Please design the right rear post of an oven's frame. Heights are from the floor: it stands on a sill at 129.5 mm and ends under the roof at 1,828.5.

Three bearers, 38.1 wide and 63.5 high, meet its front face at 161.3, 721.3 and 1,281.3 mm, and a 38.1 mm square rail at 1,809.4. Cross rails of the same square meet its left face at 148.6 and 1,809.4. Small brackets join its front and left faces.

Sheet covers lie flat on the rear face, with M5 screws at 185, 260, 325, 660, 995, 1,075, 1,410 and 1,745. The side skin and the control cabinet share M5 screws on the right face, at the heights of the bearers and the top rail. Both rows run 19 mm from the post's right rear corner.

 The oven weighs up to 850 kg, and half may rest on this corner. Yearly need: 150.

This is a column with many screw points, so I use S235 box tube, 38.1 mm square with a 2 mm wall, sawn to 1,699 mm. It matches the width of the bearers and rails, and their faces come out flush for the skins.

Strength doesn't decide the wall. Half of 850 kg is 4,170 N; at a screw hole about 264 mm² of section remains, a mean of 16 MPa.

The screws do need help: an M5 thread in a 2 mm wall would have only 2.5 turns. Each of the twelve points therefore takes a rivet nut, in a 7 mm hole countersunk to 8 mm. The nut's head then lies flush, and covers and skin sit flat on the tube. Eight holes are in the rear face and four in the right.

They are drilled from templates once the frame is welded. Drilled before, they would move with the weld distortion, over a length of 1.7 m.

The part in CadQuery (millimetres):

```python
"""Cabinet post, the right rear one. z = 0 is its foot on the sill, 129.5 above the floor; +y is the rear, +x the right."""

import cadquery as cq

SKIN = 1.52
TUBE = 38.1
TUBE_WALL = 2
TUBE_R = 4
DEEP_TUBE = 63.5
BASE_Z = 120
TOP_Z = 1830
TIERS, PITCH = range(3), 560
COVER_H = 750
SERVICE_H = 165
COVER_SCREW_Z = (40, 375, 710)
SERVICE_SCREW_Z = (65, 140)
SILL_T = 9.525
FRAME_TOP = TOP_Z - SKIN
FRAME_Z = BASE_Z + SILL_T
POST_L = FRAME_TOP - FRAME_Z
BEARER_Z = [FRAME_Z + DEEP_TUBE / 2 + i * PITCH for i in TIERS]
TOP_RAIL_Z = FRAME_TOP - TUBE / 2
SIDE_SCREW_Z = BEARER_Z + [TOP_RAIL_Z]
RIVET_NUT_D = 7
RIVET_NUT_HEAD = 8


def rivet_holes(body, wall, points):
    """Countersunk holes for flush rivet nuts, in the wall whose outer face is the given workplane."""
    return (
        body.copyWorkplane(wall)
        .pushPoints(points)
        .cskHole(RIVET_NUT_D, RIVET_NUT_HEAD, 90, depth=TUBE_WALL)
    )


def rounded_bar(w, h, length, r):
    return cq.Workplane("XY").rect(w, h).extrude(length).edges("|Z").fillet(r)


def box_tube(w, h, wall, length, r=TUBE_R):
    bore = rounded_bar(w - 2 * wall, h - 2 * wall, length, r - wall)
    return rounded_bar(w, h, length, r).cut(bore)


def rear_screw_heights():
    return [BASE_Z + z for z in SERVICE_SCREW_Z] + [BASE_Z + SERVICE_H + k * COVER_H + z for k in range(2) for z in COVER_SCREW_Z]


cabinet = True

post = box_tube(TUBE, TUBE, TUBE_WALL, POST_L)
rear_wall = cq.Workplane("ZX", origin=(0, TUBE / 2, 0))
post = rivet_holes(post, rear_wall, [(z - FRAME_Z, 0) for z in rear_screw_heights()])
if cabinet:
    side_wall = cq.Workplane("YZ", origin=(TUBE / 2, 0, 0))
    post = rivet_holes(post, side_wall, [(0, z - FRAME_Z) for z in SIDE_SCREW_Z])

result = post
```
